Left wall of a rack for 25 wafer frames. Sizes (mm) run out from the rack's centre plane, back from mid-depth and up from the table. Outside, fixed: 143.25 out, 276 deep, 200 high.

- Frames enter from the front: 1.2 to 2.5 thick, flats 138 out, play 0.75, slot middles every 6.3 from 12.5 up.
- Bridge, lifting 120 N: face 131.25 out, from 189 up; tongue 2 x 88, top 191.5 up; M4 screws 28 either way, 195 up.
- Stop rod, 12 across: flat 138.75 out, axis 77.2 back, 10 to 174 up; M3 screws 31 and 153 up.
- Bars, 20 x 3: 8 forward and 128 back, ends 141.25 out, 0.25 up; M3 screw pairs 10 apart, 136.25 out.
- Cover, 4 thick: edge 138 out, underside 177.5 up; M2 screw 134.75 out, 119 forward.
- Stacking pin, 5 across, and socket: 137.25 out, 21 back.

Washed in water; 1,500 a year.

Twenty-five equal grooves running front to back suit an extrusion. At 1,500 a year the die pays, since milling them from solid would remove about 220 cm³ a piece. I use 6063-T6, sawn to length, milled where it locates something, then anodised.

The plate is 12 thick. Grooves 7.5 deep put the roots 138.75 out, which gives the 0.75 of play and leaves a 4.5 wall. They are 4 wide over a level land and 5 at the mouth, and flare to 5.8 over the front 16 to catch a misplaced frame.

The bridge's tongue bears up against a rebate 2.3 deep, so the lift does not hang on the screws. The ribs are cut away round the stop rod, which seats on the root plane. Its screw heads are sunk 3.1, leaving 1.4 of wall under them.

The bars lie in pockets 3.25 deep. Their screw holes end at 9.8, blind below the first groove at 10.5, so no swarf reaches a frame.

The model, in CadQuery:

```python
"""Left side."""

from math import sqrt
import cadquery as cq

WIDTH, DEPTH, HEIGHT = 286.5, 276, 200
SIDE_T, NOSE_R = 12, 6
INNER, FRONT = WIDTH / 2 - SIDE_T, -DEPTH / 2
SLOTS, PITCH, FIRST_SLOT = 25, 6.3, 12.5
SLOT_DEPTH = 7.5  # frame slots 200: 277.5 between the roots
SLOT_W, SLOT_MOUTH, SLOT_LAND, RIB_R = 4, 5, 3.5, 0.5
LEAD_W, LEAD_L = 5.8, 16  # each groove flares toward the front
SLOT_ZS = [FIRST_SLOT + i * PITCH for i in range(SLOTS)]
LINE_Z, LINE_DEPTH = 5, 0.6  # vee line along the bottom band
STACK_Y, STACK_D, STACK_L, STACK_PROUD = 21, 5, 12, 5
STACK_HOLE = STACK_L - STACK_PROUD  # the pin stands on the hole's floor
SOCKET_D, SOCKET_DEPTH = 5.5, 6  # takes the pin of the cassette below
M2, M2_CBORE, M2_CBORE_DEPTH = 2, 4.4, 5  # the tip meets the shield 1 before the head seats
M3, M3_CLEAR, M3_CBORE, M3_CBORE_DEPTH = 3, 3.4, 6.5, 3.1
M4_CLEAR = 4.5
M4_CBORE = 8
M4_CBORE_DEPTH = 4.2
M3_CORE = 2.5
BRIDGE_T = 11
BRIDGE_Z = HEIGHT - BRIDGE_T
BOSS_Y = 28
BRIDGE_SCREW_Z = 195
TONGUE_W = 88
TONGUE_T = 2.5
REBATE_DEPTH, REBATE_R = 2.3, 3  # takes the tongue
BAR_W, BAR_T = 20, 3
BAR_YS = (-8, DEPTH / 2 - BAR_W / 2)
BAR_LAP, BAR_R, BAR_PLAY = 10, 3.5, 0.25  # ends let into the sides
BAR_Z = 0.25  # bars and screw heads stay off the seating plane
BAR_SCREW_X, BAR_SCREW_PITCH = 5, 10
BAR_THREAD_Z, BAR_DRILL_Z = 9.05, 9.8  # blind and flat-bottomed under the first groove
STOP_D = 12
STOP_Z = 92
STOP_SCREW_PITCH = 122
STOP_FLAT = 5.5  # axis to the seating flat
SEAT_W, SEAT_Z, SEAT_R = 12.5, 7, 3.5  # the ribs are cut away round the stop
STOP_X = INNER + SLOT_DEPTH - STOP_FLAT
STOP_SCREW_ZS = (STOP_Z - STOP_SCREW_PITCH / 2, STOP_Z + STOP_SCREW_PITCH / 2)
SHIELD_Z = 177.5
SHIELD_SCREW_X = 3.5
SHIELD_LEFT_Y = -119
FRAME_D = 296
STOP_Y = sqrt(((FRAME_D + STOP_D) / 2) ** 2 - STOP_X ** 2)  # against both stops, a frame lies within the sides


def side_plate(shield_screw_y):
    """What both sides share, right-handed; x = 0 at the rib tips."""
    blank = cq.Workplane("XY").box(SIDE_T, DEPTH, HEIGHT, centered=(False, True, False))

    flank = [(0, SLOT_MOUTH / 2), (SLOT_DEPTH - SLOT_LAND, SLOT_W / 2), (SLOT_DEPTH, SLOT_W / 2)]
    outline = [(x, -z) for x, z in flank] + flank[::-1]
    grooves = cq.Sketch().push([(0, z) for z in SLOT_ZS]).polygon(outline + outline[:1])
    side = (
        blank.cut(cq.Workplane("XZ").placeSketch(grooves).extrude(DEPTH / 2, both=True))
        .edges("|Y")
        .edges(cq.selectors.BoxSelector((-0.1, -1, 1), (0.1, 1, HEIGHT - 1)))
        .fillet(RIB_R)
    )
    shield_groove = cq.Workplane("XY", origin=(0, 0, SHIELD_Z)).box(
        SLOT_DEPTH, DEPTH, BRIDGE_Z - SHIELD_Z, centered=(False, True, False)
    )
    line = (
        cq.Workplane("XZ", origin=(0, 0, LINE_Z))
        .polygon(4, 2 * LINE_DEPTH)
        .extrude(DEPTH / 2, both=True)
    )
    side = side.cut(shield_groove).cut(line)

    # Round nose and tapered rib ends that lead the frames in
    side = side.intersect(blank.edges("|Z and <X and <Y").fillet(NOSE_R))
    leads = cq.Sketch().push([(FRONT, z) for z in SLOT_ZS]).polygon([
        (0, -LEAD_W / 2),
        (LEAD_L, -SLOT_W / 2),
        (LEAD_L, SLOT_W / 2),
        (0, LEAD_W / 2),
        (0, -LEAD_W / 2),
    ])
    side = side.cut(cq.Workplane("YZ").placeSketch(leads).extrude(SLOT_DEPTH))

    # Rebate for the bridge's tongue
    rebate = (
        cq.Workplane("YZ", origin=(0, 0, BRIDGE_Z + TONGUE_T - REBATE_R))
        .slot2D(TONGUE_W + 2 * REBATE_R, 2 * REBATE_R)
        .extrude(REBATE_DEPTH)
    )
    side = side.cut(rebate)

    # Seat of the rear stop, which runs out into the shield's groove
    seat = (
        cq.Workplane("XY", origin=(0, STOP_Y, SEAT_Z))
        .box(SLOT_DEPTH, SEAT_W, SHIELD_Z + SEAT_R - SEAT_Z, centered=(False, True, False))
        .edges("|X")
        .fillet(SEAT_R)
    )
    side = side.cut(seat)

    # Pockets of the bars; the rear one is open to the back
    pocket = (
        cq.Workplane("XY")
        .box(
            2 * (BAR_LAP + BAR_PLAY),
            BAR_W + 2 * BAR_PLAY,
            BAR_Z + BAR_T,
            centered=(True, True, False),
        )
        .edges("|Z")
        .fillet(BAR_R)
    )
    for y in (*BAR_YS, DEPTH / 2):
        side = side.cut(pocket.translate((0, y, 0)))

    bottom = cq.Workplane("XY")
    outside = cq.Workplane("YZ", origin=(SIDE_T, 0, 0))
    top = cq.Workplane("XY", origin=(0, 0, HEIGHT))
    bar_screws = [
        (BAR_SCREW_X, y + dy)
        for y in BAR_YS
        for dy in (-BAR_SCREW_PITCH / 2, BAR_SCREW_PITCH / 2)
    ]
    side = (
        side.copyWorkplane(bottom)
        .pushPoints(bar_screws)
        .circle(M3 / 2)
        .cutBlind(BAR_THREAD_Z)
        .copyWorkplane(bottom)
        .pushPoints(bar_screws)
        .circle(M3_CORE / 2)
        .cutBlind(BAR_DRILL_Z)
    )
    side = (
        side.copyWorkplane(outside)
        .pushPoints([(-BOSS_Y, BRIDGE_SCREW_Z), (BOSS_Y, BRIDGE_SCREW_Z)])
        .cboreHole(M4_CLEAR, M4_CBORE, M4_CBORE_DEPTH)
        .copyWorkplane(outside)
        .pushPoints([(STOP_Y, z) for z in STOP_SCREW_ZS])
        .cboreHole(M3_CLEAR, M3_CBORE, M3_CBORE_DEPTH)
    )
    side = (
        side.copyWorkplane(top)
        .pushPoints([(SIDE_T / 2, STACK_Y)])
        .hole(STACK_D, STACK_HOLE)
        .copyWorkplane(bottom)
        .pushPoints([(SIDE_T / 2, STACK_Y)])
        .circle(SOCKET_D / 2)
        .cutBlind(SOCKET_DEPTH)
    )
    return (
        side.copyWorkplane(top)
        .pushPoints([(SHIELD_SCREW_X, shield_screw_y)])
        .cboreHole(M2, M2_CBORE, M2_CBORE_DEPTH, BRIDGE_T)
    )


result = side_plate(SHIELD_LEFT_Y).mirror("YZ")
```
